This piece mounts a 1.7 kg solenoid actuator on an engine bracket and closes the front of its magnetic circuit. Depths are from the mounting face.

- Bracket: pad 69.85 mm square, four M6 bolts on a 58 mm square.
- Steel shell: 66 mm outside, 58.5 inside, front end at 5.4 mm.
- Steel pole: 40 mm foot, at 7.62 mm.
- Bushing tube: 15 mm outside, front end at 6 mm; the 12 mm bushing in it needs a shoulder there.
- Rod: 6 mm, on the centre line. Its seal is 13 mm across and 5 long, and starts at 0.2 mm.
- Coil: 40.25 mm bore at its narrowest; its soft front edge presses at 5.4 mm.
- Flux: 0.84 mWb from pole to shell.
- All three steel parts are joined here permanently, concentric with the rod.
- Oil, spray, -40 to +110 °C.
- 1,200 a year.

The flange has to locate three round parts and carry flux, so it is low-carbon steel, milled from flat bar and zinc plated after brazing.

A ring pocket, 40 to 66.06 mm across and 2.22 deep, takes the shell. The hub left inside it carries the pole's foot and clears the coil's bore. A 15.06 mm socket takes the tube. The 0.06 mm on diameter is the gap that copper brazing needs.

Under the pocket 5.4 mm of steel remains. At the hub that is π x 40 x 5.4 = 679 mm², so 0.84 mWb gives 1.24 T, well short of saturation.

The seal's bore is 5.2 mm deep. Between it and the socket stays a 0.8 mm shelf with an 8 mm hole, which stops the seal on one side and the bushing on the other.

The bolt holes are 6.5 mm, with 2.7 mm of steel to the edge. Corners are clipped 1 mm.

The part in CadQuery (millimetres):

```python
"""Flange."""

import cadquery as cq

BREAK = 0.3
BRAZE_GAP = 0.06                    # on diameter
FLANGE_W, FLANGE_T, CORNER, FLANGE_EDGE = 69.85, 7.62, 1, 0.5
BOLT_PITCH, BOLT_HOLE = 58, 6.5
SEAL_D, SEAL_AT = 13, 0.2
SEAL_W = 5
ROD_PASSAGE = 8
POCKET_AT, SOCKET_AT = 5.4, 6       # floors of the ring pocket that locates the shell and of the socket that locates the bushing tube
SHELL_D = 66
POLE_D = 40
TUBE_D = 15


flange = (
    cq.Workplane("XY")
    .rect(FLANGE_W, FLANGE_W)
    .extrude(-FLANGE_T)
    .edges("|Z").chamfer(CORNER)
    .faces("<Z or >Z").edges().chamfer(FLANGE_EDGE)
    .faces(">Z").workplane()
    .cboreHole(ROD_PASSAGE, SEAL_D, SEAL_AT + SEAL_W)
    .faces(">Z").workplane()
    .rarray(BOLT_PITCH, BOLT_PITCH, 2, 2)
    .hole(BOLT_HOLE)
    .faces("<Z").workplane()
    .circle((TUBE_D + BRAZE_GAP) / 2)
    .cutBlind(-(FLANGE_T - SOCKET_AT))
    .faces("<Z").workplane()
    .circle((SHELL_D + BRAZE_GAP) / 2)
    .circle(POLE_D / 2)
    .cutBlind(-(FLANGE_T - POCKET_AT))
    .faces("<Z or >Z").edges("%CIRCLE").chamfer(BREAK)
)

result = flange
```
